A rover's wheel has a disc only 2 mm thick, of aluminium, held against a shaft flange 32 mm across by six M3 screws on a 22 mm circle, with heads 5.5 mm across. This part lies between the heads and the disc and spreads their clamping force, while the wheel passes on 1.5 N m and takes 215 N at landing, up to 40 mm out from the flange. On the common centre the shaft has a 10 mm pilot, which sits in a hole through the disc and ends 0.2 mm short of this part, and in the pilot a blind 5 mm bore that must be free to lose its air in vacuum; the screws are 8 mm long and need at least 4 mm of thread in the flange. Sixteen are needed a year.

Screw heads pressed straight onto a 2 mm aluminium disc would load it in six small rings. A stiff washer common to all six avoids that. I make it 32 mm across, like the flange behind the disc, so that the disc is gripped between equal faces.

The screws limit its thickness: 8 mm less the 2 mm disc and a 1.5 mm plate leaves 4.5 mm of thread. Grade 2 titanium is hard enough under the heads and weighs 4.9 g, where steel would weigh 8.6 g.

The outline, six 3.4 mm holes and a 5.5 mm eye are cut by laser from sheet. The eye leaves the shaft's 5 mm bore open, so no air is trapped. It is countersunk to 7 mm on the outer side, and tumbling takes off the burrs.

The part in FreeCAD (millimetres):

```python
"""Hub plate."""

import math
import FreeCAD as App
import Part
from FreeCAD import Vector

CLEAR = {2: 2.4, 2.5: 2.9, 3: 3.4, 5: 5.5, 6: 6.4}
HUB_D = 32
HUB_PLATE_T = 1.5
HUB_EYE_D = 5.5
HUB_EYE_SINK_D = 7
HUB_SCREW_R = 11
HUB_SCREWS = 6


def polar(r, angles):
    return [(r * math.cos(math.radians(a)), r * math.sin(math.radians(a))) for a in angles]


HUB_HOLES = polar(HUB_SCREW_R, range(0, 360, 360 // HUB_SCREWS))

plate = Part.makeCylinder(HUB_D / 2, HUB_PLATE_T)

# The eye, with a 90 degree countersink from the top
sink_depth = (HUB_EYE_SINK_D - HUB_EYE_D) / 2
plate = plate.cut(Part.makeCylinder(HUB_EYE_D / 2, HUB_PLATE_T))
plate = plate.cut(Part.makeCone(HUB_EYE_D / 2, HUB_EYE_SINK_D / 2, sink_depth,
                                Vector(0, 0, HUB_PLATE_T - sink_depth)))

for x, y in HUB_HOLES:
    plate = plate.cut(Part.makeCylinder(CLEAR[3] / 2, HUB_PLATE_T, Vector(x, y, 0)))

result = plate.removeSplitter()
Part.show(result)
```
